- A fairing that continues a small drone's belly forward and carries nothing.
- Datum: the flat front of the belly tray is y = 0; z = 0 is the underside of the body above; x from the centre line.
- The tray's front is 108 mm wide and reaches from z 0 to −21.
- The body's ledge overhangs to y 23, 104 wide. It has two M3 threads facing down at (±30, 10).
- The ground is at z −49, and 20 mm must stay clear.
- It meets grass and light bumps on landing, flies dry at 0 to 40 °C, and may be stored at 60 °C.
- It should come off with a hex key.
- Needed: 30 a year.

With no load to carry, this is a thin shell: PETG, 1.6 mm thick, which stands 60 °C in store. It is 74 mm wide, 21 mm deep and 41 mm long, so its underside runs level with the tray's.

The end toward the tray is open, and the part prints standing on it, tip up. The sides draw in to 29 mm at the tip and the top slopes down by 10 mm. The steepest of these leans 42° from upright, so the shell needs no props, and the tip closes over a gap of only about 8 mm.

Both screws go up into the ledge. The roof is thickened to 4 mm there, in pads 12 mm wide, so that the heads don't press on a thin skin. Below each pad a 6.4 mm hole in the floor lets screw and key through.

CAD program (build123d, mm):

```python
"""Nose. Here the tray's flat front is at y = 104, and the underside of the body at z = 49."""

from build123d import *

UP = (Align.CENTER, Align.CENTER, Align.MIN)
SIDES = (1, -1)  # right, left


def paired(points):
    """Each place on the right, and its twin on the left."""
    return [(side * p[0], *p[1:]) for p in points for side in SIDES]


def symmetric(half):
    """A closed outline from its right half."""
    return [*half, *[(-a, b) for a, b in half[::-1]]]


M3_CLEAR = 3.4
M3_HEAD_ROOM = 6.4
TRAY_Z = 28
BODY_Z = 49
SKIN = 1.6
FRONT_Y = 104
NOSE_W, NOSE_TIP_W, NOSE_SHOULDER_Y, NOSE_SLOPE_Y, NOSE_TIP_Y, NOSE_TIP_Z = 74, 29, 120, 127, 145, 39
NOSE_SCREWS, NOSE_GRIP = paired([(30, 114)]), 4  # up into the ledge
NOSE_SEATS = [Location((x, y, BODY_Z), (180, 0, 0)) for x, y in NOSE_SCREWS]

with BuildPart() as nose:
    for wall, mode in ((0, Mode.ADD), (SKIN, Mode.SUBTRACT)):
        with BuildPart(mode=mode):
            with BuildSketch(Plane.XY.offset(TRAY_Z + wall)):
                half = [(NOSE_W / 2 - wall, FRONT_Y), (NOSE_W / 2 - wall, NOSE_SHOULDER_Y - wall / 2), (NOSE_TIP_W / 2 - wall / 2, NOSE_TIP_Y - wall)]
                Polygon(*symmetric(half), align=None)
            extrude(amount=BODY_Z - TRAY_Z - 2 * wall)
            with BuildSketch(Plane.YZ):
                Polygon((NOSE_SLOPE_Y - wall / 4, BODY_Z - wall), (NOSE_TIP_Y, NOSE_TIP_Z - 1.2 * wall), (NOSE_TIP_Y, BODY_Z + 1), (NOSE_SLOPE_Y, BODY_Z + 1), align=None)
            extrude(amount=NOSE_W, both=True, mode=Mode.SUBTRACT)
    with BuildSketch(Plane.XZ.offset(-FRONT_Y)):  # pads under the roof for the screws
        with Locations(*[(x, BODY_Z - NOSE_GRIP / 2) for x, y in NOSE_SCREWS]):
            Rectangle(12, NOSE_GRIP)
    extrude(amount=FRONT_Y - NOSE_SHOULDER_Y + 1)
    with Locations(*NOSE_SEATS):  # the screws go in from below
        Cylinder(M3_CLEAR / 2, NOSE_GRIP, align=UP, mode=Mode.SUBTRACT)
    with Locations(*[(x, y, TRAY_Z) for x, y in NOSE_SCREWS]):
        Cylinder(M3_HEAD_ROOM / 2, SKIN, align=UP, mode=Mode.SUBTRACT)

result = nose.part
```
